- Draws sea water up through a crawler's body, at about 27 m³/h, so that suction holds the robot on a hull.
- It turns counterclockwise seen from above, at 3,000 rpm. The motor gives 0.5 N m, and 0.6 N m for short times.
- Zero is the shaft's upper end. The shaft is 8 mm across, with a flat 3 mm from its axis over the top 29.3 mm, and an M4 thread 10 mm deep in its end.
- The duct has a 72 mm bore, from 15 mm below zero upward. A fixed grille begins 8.8 mm above zero.
- The shaft's seals lie in a boss 24 mm across, whose top is 34 mm below zero. Grit must be kept off them.
- It comes off upward with one screwdriver. 200 a year.

Twisted, cambered blades are simple to print, and 200 a year don't repay a mould, so it is printed in PA12.

- Three blades reach 70 mm and leave 1 mm to the duct. Their pitch falls from 78 mm at the hub to 48 mm at the tip, since the faster tip needs to turn the water less for the same pressure. The mean of 63 mm at 50 turns a second moves 3.15 m/s without slip. The 27 m³/h needs 2.1 m/s through the space round the hub, so there is room for slip.
- Measured along the axis, blades are 4 mm thick in mid-chord at the root and 2 mm at the tip, and thin to half at both edges.
- The hub is 26 mm across. Its bore is 29 mm deep with a flat that takes the torque, and its floor rests on the shaft's end. One M4 screw through 5 mm of hub holds it.
- A skirt at the hub's foot comes within 1 mm of the seal boss and throws grit outward.

The model, in FreeCAD:

```python
"""Propeller. z = 0 is the mouth of the hub's bore, 29 mm below the shaft's upper end."""

import FreeCAD as App
import Part
from FreeCAD import Vector

PROPELLER_D = 70
BLADE_SPAN = 64
BLADE_DROP = 1.5
BLADES = 3
PROPELLER_HUB = 26
PROPELLER_H = 34
BLADE_ROOT, BLADE_TIP, BLADE_SECTIONS = (78, 3, 4), (48, 1.8, 2), 7  # pitch, camber, thickness; both edges thin to a half
SLINGER_ROOF, SLINGER_DROP = 14, 4  # a skirt on the hub throws grit off the shaft's seals
PUMP_SHAFT_D, PUMP_FLAT, PUMP_SHAFT_IN = 8, 3, 29
CLEAR = {2.5: 2.9, 3: 3.4, 4: 4.5, 5: 5.5}

ORIGIN, AXIS = Vector(0, 0, 0), Vector(0, 0, 1)


def outline(points):
    """A closed profile."""
    return Part.makePolygon([Vector(x, 0, z) for x, z in [*points, points[0]]])


def turned(outside, inside):
    """The section of a round piece: its outside from bottom to top, and its bore from top to bottom."""
    return Part.Face(outline([*outside, *inside]))


def blade_section(share):
    """A radial cut through a blade, that share of the way from its leading edge up to its trailing edge."""
    middle, under, over = 4 * share * (1 - share), [], []
    for r, (pitch, camber, thickness) in ((PROPELLER_HUB / 2 - 0.5, BLADE_ROOT), (PROPELLER_D / 2, BLADE_TIP)):
        z, half = PROPELLER_H - BLADE_DROP - pitch * BLADE_SPAN / 360 * (1 - share) - camber * middle, thickness * (1 + middle) / 4
        under, over = [*under, (r, z - half)], [(r, z + half), *over]
    return outline(under + over).rotated(ORIGIN, AXIS, -BLADE_SPAN * share)


hub = PROPELLER_HUB / 2
sections = [blade_section(k / (BLADE_SECTIONS - 1)) for k in range(BLADE_SECTIONS)]
blade = Part.makeLoft(sections, True, False, False, 8)

part = turned(
    [(hub, -SLINGER_DROP), (hub, PROPELLER_H)],
    [(0, PROPELLER_H), (0, 0), (SLINGER_ROOF / 2, 0), (hub - 1.5, -SLINGER_DROP)],
).revolve(ORIGIN, AXIS, 360)
part = part.multiFuse([blade.rotated(ORIGIN, AXIS, 360 / BLADES * k) for k in range(BLADES)]).removeSplitter()

bore = Part.makeCylinder(PUMP_SHAFT_D / 2 + 0.1, PUMP_SHAFT_IN)
bore = bore.cut(Part.makeBox(4, 10, PUMP_SHAFT_IN, Vector(PUMP_FLAT + 0.1, -5, 0)))
part = part.cut(bore)
part = part.cut(Part.makeCylinder(CLEAR[4] / 2, PROPELLER_H + 2, Vector(0, 0, -1)))

result = part.removeSplitter()
Part.show(result)
```
